Each gutter of a kit greenhouse needs one end closed and a hose connected there: the end at the right of the end wall as one faces that wall, which is the gutter's left-hand end as one faces the gutter from outside.

Datum: the fold where wall and roof meet, in the end wall's outer face; "out" is measured from the wall's inner plane.
- The gutter ends flush with that face. It reaches from 28 to 72 mm out and from 14 to 52 mm below the fold; its wet floor is 50.7 mm below.
- Two screw ports, 3.3 mm in bore, take countersunk 4.2 mm tapping screws: one 68.3 mm out and 14 mm below the fold, the other 5.7 mm out and 1.9 mm above.
- The frame's open ends beside the gutter, up to 34 mm along wall and roof, should be covered too.
- A garden hose of 19 mm bore pushes on, and may be tugged sideways with 50 N.
- The gutter should drain empty, and one outlet must pass 39 ml/s.
- Sun and frost; 6,000 a year.

I mould plate and spout together in ASA, which lasts in sunlight and leaves no joint to leak between them. The 3 mm plate follows the roof's fold, then widens to lap the gutter by 3 mm at its front and floor. Its corners are rounded by 2 mm.

For the gutter to drain empty, the spout's 14 mm bore sits with its lowest point level with the wet floor. With water up to the gutter's rim, about 30 mm above the bore's centre, it passes some 70 ml/s.

The spout is 25 mm long. It tapers from 19.6 to 19 mm outside, so the hose starts easily and tightens, and the bore widens outward; both tapers let the mould open. A tug of 50 N at the tip gives about 2 MPa at the root, which has a 0.8 mm radius.

Two countersunk holes meet the ports, so the hose can't turn the cap.

The plate butts against the gutter's cut end, and the nearer screw is 37 mm above the wet floor, so a dry joint would drip. I therefore bed the plate in a 3 mm bead of neutral-cure silicone, run along the gutter's end, floor and both sides, before the screws go in. The plate is pressed straight on, as sliding it across would wipe the bead off; on the end wall with the sliding doors, these are shut first, because an open leaf stands in front of the plate's inner edge. What squeezes out inside must be wiped off the floor before it sets, or it dams the spout and the gutter won't drain empty.

The model, in CadQuery:

```python
"""Right gutter cap."""

from math import cos, radians, sin
import cadquery as cq

GUTTER_W = 44
STEEP, SHALLOW = 54, 18  # pitches of the two roof slopes, which are equally long
FOLD = STEEP - SHALLOW  # eave, knee and ridge all turn by this angle
BAR_D = 28
WALL = 1.3
SCREW_HOLE = 4.5
PORT_Y, CAP_T, ROOT_R, GUTTER_PORT = 6, 3, 0.8, (14, BAR_D + GUTTER_W - 3.7)
GUTTER_FLOOR, SPOUT_D, SPOUT_BORE, SPOUT_L = 52, 19, 14, 25  # the spout takes a 3/4 in hose


def slope(s, v=0):
    """The point s down a slope from a fold and v outward of it; the fold's bisector is the y axis."""
    a = radians(FOLD / 2)
    return s * cos(a) + v * sin(a), v * cos(a) - s * sin(a)


SPOUT = GUTTER_FLOOR - WALL - SPOUT_BORE / 2, BAR_D + 18


def trough(inset):
    """Outline of the gutter, x down the wall; inset gives its wet side."""
    top, floor, back, front = GUTTER_PORT[0] - inset, GUTTER_FLOOR - inset, BAR_D + inset, BAR_D + GUTTER_W - inset
    return [(top, back), (floor, back), (floor, front - 12 + inset / 3), (24 - inset / 3, front), (top, front)]


low, high = slope(34, -40), slope(34, BAR_D)
outline = [
    (0, BAR_D / cos(radians(FOLD / 2))),
    (-high[0], high[1]),
    (-low[0], low[1]),
    low,
    slope(34, 0),
    slope(trough(-3)[1][0], 0),
    *[slope(*p) for p in trough(-3)[2:4]],
    slope(8, BAR_D + GUTTER_W + 3),
    slope(8, BAR_D),
]
profile = cq.Sketch().polygon(outline + outline[:1]).vertices().fillet(2)

# A cover on z = 0 with countersunk holes; silicone beds it on the gutter's end
piece = (
    cq.Workplane("XY")
    .placeSketch(profile)
    .extrude(CAP_T, taper=1)
    .faces(">Z")
    .workplane(origin=(0, 0, 0))
    .pushPoints([(0, PORT_Y), slope(*GUTTER_PORT)])
    .cskHole(SCREW_HOLE, 8.2, 90)
)

spout = cq.Vector(*slope(*SPOUT), 0)
result = (
    piece
    .union(cq.Workplane(obj=cq.Solid.makeCone(SPOUT_D / 2 + 0.3, SPOUT_D / 2, CAP_T + SPOUT_L, spout)))
    .cut(cq.Workplane(obj=cq.Solid.makeCone(SPOUT_BORE / 2, SPOUT_BORE / 2 + 0.3, CAP_T + SPOUT_L, spout)))
    .edges("%CIRCLE")
    .filter(lambda e: abs(e.Center().z - CAP_T) < 0.01 and e.radius() > SPOUT_D / 2)
    .fillet(ROOT_R)
)
```
